Each unit of an insulator string hangs by this part from the ball of the unit above, and it carries 70 kN into a mortared insulating head below. With heights from the disc's upper face, the head has a 27.5 mm radius and ends at 54 mm with a 15 mm corner; the part's rim stands on a 1 mm cushion. The ball is 32.5 mm across and 13 mm high on a 16.5 mm shank, enters from the side, and must hang with the crown of its seat at 84.5 mm. The socket follows IEC 60120 size 16 A: neck 19.2 to 20.8 mm, entry 14.5 to 16.1 mm high, room at least 34.5 mm across and 20.5 mm high. A spring clip 5.5 mm high and 24.7 mm wide lies under the ball, slides 33 mm out at the rear and snaps over two posts of 2.2 mm radius, 10.2 mm either side of centre and 26.5 mm behind the axis. Nothing may rise above 89 mm. It lives outdoors; 500,000 a year.

Two undercut hollows, a bell for the mortar and a socket for the ball, rule out forging. The part is sand cast in ductile iron on its side, parted on its plane of symmetry with a core for each hollow, then galvanised.

The bell narrows to a lip of 30.5 mm radius below a bore of about 33 mm, so the mortar wedges against it. That wedge spreads the rim with a hoop pull of about 26 kN at 70 kN. A bead 83 mm across thickens the rim, which then sees about 200 MPa against a yield near 370 MPa. The wall above is about 5 mm.

The socket is 22 mm high inside and 15.5 mm at the entry, so a ball raised by the clip cannot leave. Its roof has a 23 mm spherical radius to seat the ball. The rear window narrows to 16 mm between the two cheeks, and a recess 27 mm wide inside them takes the clip's loops. The flat front face has a 300 mm camber that serves as its draft.

CAD program (CadQuery, mm):

```python
"""Cap."""

from math import radians, tan
import cadquery as cq

CUSHION_T = 1
HEAD_CORNER = 15
CAP_Z, FOOT_R, BEAD_R, BEAD_Z = 0.8, 35.5, 42.5, 9.5
BELL_FOOT, BELL_SHOULDER, BELL_TOP = (38, 15), (35, 49), (19, 65.5)
CROWN_R, CROWN_Y, CROWN_Z, CROWN_CORNER = 27, 3.5, 87.5, 17
FACE_Y, FACE_W, FACE_CORNER, FACE_CAMBER = -23, 47, 11, 300
BLEND_R, FACE_EDGE_R, ENTRY_EDGE_R = 16, 2, 1.5
LIP_R, BORE_R, CEILING_Z = 30.5, 33.3, 57.5
FLOOR_Z = 62.5
NECK_W, ROOM_D, ENTRY_H, ROOM_H, SEAT_R = 20.2, 35.5, 15.5, 22, 23
WINDOW_W, WINDOW_H, WINDOW_ARCH = 16, 8, 40
RECESS_H = 7  # clears the clip by more than the casting strays
RECESS_W, CHEEK_R, CHEEK_Y = 27, 2.2, 26.5  # room for the open clip's loops, and the cheeks that catch it
CHEEK_SLOPE = 30  # their fronts lead the clip's eye in
MOUTH_H, MOUTH_L = 3, 5  # a chamfer on the recess's roof leads the loops in
CHEEK_X = WINDOW_W / 2 + CHEEK_R
BELL = [(0, CAP_Z), (LIP_R, CAP_Z), (FOOT_R, CUSHION_T, 3), (BEAD_R, BEAD_Z, 4), (*BELL_FOOT, 6), (*BELL_SHOULDER, 24),
        BELL_TOP, (0, BELL_TOP[1])]
BORE = [(0, CAP_Z), (LIP_R, CAP_Z), (LIP_R, 4.5, 3), (BORE_R, 11, 6), (LIP_R - 1, CEILING_Z, HEAD_CORNER + 2), (0, CEILING_Z)]


def outline(profile):
    """A face from a closed list of points, each with its corner radius."""
    points = [p[:2] for p in profile]
    face = cq.Sketch().polygon(points + points[:1])
    for x, y, radius in (p for p in profile if len(p) > 2):
        face = face.reset().vertices(cq.selectors.NearestToPointSelector((x, y, 0))).fillet(radius)
    return face.reset()


def revolved(profile):
    return cq.Workplane("XZ").placeSketch(outline(profile)).revolve(360, (0, 0, 0), (0, 1, 0))


def new_edges(first, second, combined):
    """The edges of the combined body where the surfaces of the two bodies cross."""
    shells = [first.shells().val(), second.shells().val()]

    def on_both(edge):
        middle = cq.Vertex.makeVertex(*edge.positionAt(0.5).toTuple())
        return all(shell.distance(middle) < 0.01 for shell in shells)

    return combined.edges().filter(on_both)


def cap_body():
    """The cap's outside: a domed crown with a flat face for the entry, blended into the beaded bell."""
    dx, dy = CROWN_R - FACE_W / 2, CROWN_Y - FACE_Y + 1
    side_r = (dx**2 + dy**2) / (2 * dx)  # the sides run on tangent from the round back
    crown = (
        cq.Workplane("XY", origin=(0, 0, BELL_FOOT[1]))
        .moveTo(FACE_W / 2, FACE_Y - 1)
        .radiusArc((CROWN_R, CROWN_Y), -side_r)
        .threePointArc((0, CROWN_Y + CROWN_R), (-CROWN_R, CROWN_Y))
        .radiusArc((-FACE_W / 2, FACE_Y - 1), -side_r)
        .close()
        .extrude(CROWN_Z - BELL_FOOT[1])
        .faces(">Z").edges("%CIRCLE").fillet(CROWN_CORNER)
    )
    face = (  # the face's slight camber is its draft
        cq.Workplane("YZ")
        .placeSketch(outline([(FACE_Y, 0), (BEAD_R, 0), (BEAD_R, CROWN_Z + 10), (FACE_Y, CROWN_Z - 3, FACE_CORNER)]))
        .revolve(360, (FACE_Y + FACE_CAMBER, 0, 0), (FACE_Y + FACE_CAMBER, 1, 0))
    )
    crown = (
        crown.intersect(face)
        .edges("|Z").filter(lambda e: e.Center().y < 0 and abs(e.Center().x) > 1)
        .fillet(FACE_EDGE_R)
    )
    bell = revolved(BELL).rotate((0, 0, 0), (0, 0, 1), 90)
    return new_edges(crown, bell, crown.union(bell)).fillet(BLEND_R)


def socket_section(height):
    """Half the socket's section: room for the ball under a round roof, and the neck above it."""
    return (
        cq.Sketch()
        .push([(0, FLOOR_Z + height - SEAT_R)]).circle(SEAT_R)
        .reset()
        .push([(ROOM_D / 4, FLOOR_Z + ROOM_H / 2)]).rect(ROOM_D / 2, ROOM_H, mode="i")
        .reset()
        .push([(NECK_W / 4, FLOOR_Z + ROOM_H)]).rect(NECK_W / 2, 2 * ROOM_H)
        .reset()
        .clean()
        .vertices(">X").fillet(4)
        .reset()
        .vertices(cq.selectors.NearestToPointSelector((NECK_W / 2, FLOOR_Z + height, 0))).fillet(2)
        .reset()
    )


def clip_window():
    """Arched passage through the rear wall; two round cheeks narrow it and catch the clip."""
    side, back, roof = RECESS_W / 2, CHEEK_Y + CHEEK_R, FLOOR_Z + RECESS_H
    tip = CHEEK_X - CHEEK_R / tan(radians(CHEEK_SLOPE / 2))
    root = back - (side - tip) * tan(radians(CHEEK_SLOPE))
    arch = (
        cq.Workplane("XZ", origin=(0, 0, FLOOR_Z + WINDOW_H - WINDOW_ARCH))
        .circle(WINDOW_ARCH)
        .extrude(-BEAD_R)
    )
    recess = cq.Workplane("XZ", origin=(0, 0, FLOOR_Z)).rect(ROOM_D, 2 * RECESS_H).extrude(-BEAD_R)
    mouth = revolved([(0, roof), (ROOM_D / 2 + MOUTH_L, roof), (ROOM_D / 2 - MOUTH_L, roof + 2 * MOUTH_H), (0, roof + 2 * MOUTH_H)])
    half = (
        cq.Workplane("XY", origin=(0, 0, FLOOR_Z))
        .placeSketch(outline([(0, 0), (side, 0), (side, root, 3), (tip, back, CHEEK_R), (side, back), (side, BEAD_R), (0, BEAD_R)]))
        .extrude(2 * WINDOW_H)
    )
    plan = half.union(half.mirror("YZ", (0, 0, 0)))
    return arch.union(recess).union(mouth).intersect(plan)


def socket_room():
    """Seat, side entry, neck slot and clip window."""
    seat = cq.Workplane("XZ").placeSketch(socket_section(ROOM_H)).revolve(360, (0, 0, 0), (0, 1, 0))
    half = cq.Workplane("XZ").placeSketch(socket_section(ENTRY_H)).extrude(BEAD_R)
    entry = half.union(half.mirror("YZ", (0, 0, 0)))
    return seat.union(entry).union(clip_window())


def make_cap():
    body, room = cap_body(), socket_room()
    mouth = new_edges(body, room, body.cut(room)).filter(lambda e: e.Center().y < ROOM_D / 2)
    return mouth.fillet(ENTRY_EDGE_R).cut(revolved(BORE))


result = make_cap()
```
